A printed film with raised keys covers the front panel of a lab water bath, but it has open holes over the displays and lamps. I need the clear layer that closes those holes, between the film and the steel panel. Datum: middle of the panel's width, heights above the bench.

The printed film is 202 x 94 mm with R5 corners, centred at height 62. Openings to close in the panel: 83 x 32 at (0, 82), 45 x 15 at (15, 55), and five of 4 mm, 12.5 apart, at height 39.5. Two switches pass through, with panel cut-outs of 22.2 x 28.7 at (-73, 48) and 13.2 x 19.4 at (70, 48). The four keys, 14 mm across at (±10, 26) and (±30, 26), must move freely. Fingers, splashes and ethanol reach it. 3,000 a year.

One sheet under the whole printed film closes all seven openings, and it leaves no edge of a separate pane to show through or lift. Clear hard-coated polyester stands wiping with ethanol. It comes with adhesive and is cut flat on a steel-rule die.

It is 0.5 mm thick. Across the 83 x 32 mm opening nothing supports it, and it is 4.6 times as stiff there as a 0.3 mm film.

The outline follows the printed film. The switch openings are 22.6 x 29.1 and 13.6 x 19.8 mm, 0.2 mm a side larger than those in the steel, so a slightly misplaced sheet doesn't foul the switches. Four 14 mm holes leave the raised keys free to flex.

The model, in CadQuery:

```python
"""Window."""

import cadquery as cq

WINDOW_T = 0.5  # clear film under the whole overlay, which closes its display and lamp openings
OVERLAY_W, OVERLAY_H, OVERLAY_R, OVERLAY_V = 202, 94, 5, 62
KEYS = [(20 * k - 30, 26) for k in range(4)]
KEY_D = 14
MAINS_AT, MAINS_ROCKER = (-73, 48), dict(rim=(31, 25, 2.2), cut=(28.5, 22), depth=17, tilt=8, tab=(6.3, 9), tabs=[(0, -5.5), (0, 5.5), (10, -5.5), (10, 5.5)],
                                         spring=dict(wire=0.35, outer=2.8, coils=8, free=7.5, fitted=6))  # the mains switch; only its cut, height by width, shapes this sheet
OUTLET_AT, OUTLET_ROCKER = (70, 48), dict(rim=(21, 15, 2), cut=(19.2, 13), depth=12.5, tilt=10, tab=(4.8, 7.5), tabs=[(0, 0), (7, 0)],
                                          spring=dict(wire=0.35, outer=2.8, coils=8, free=8, fitted=6))  # the drain switch, likewise
ROCKERS = (MAINS_AT, MAINS_ROCKER), (OUTLET_AT, OUTLET_ROCKER)
ROCKER_CUTS = [(at, [side + 0.6 for side in size["cut"][::-1]]) for at, size in ROCKERS]
t = WINDOW_T
cuts = ROCKER_CUTS
holes = KEYS
d = KEY_D

layer = (
    cq.Workplane("XY")
    .center(0, OVERLAY_V)
    .rect(OVERLAY_W, OVERLAY_H)
    .extrude(t)
    .edges("|Z")
    .fillet(OVERLAY_R)
)
for at, size in cuts:
    layer = layer.cut(
        cq.Workplane("XY").center(*at).rect(*size).extrude(t).edges("|Z").fillet(1)
    )
layer = layer.cut(cq.Workplane("XY").pushPoints(holes).circle(d / 2).extrude(t))

result = layer
```
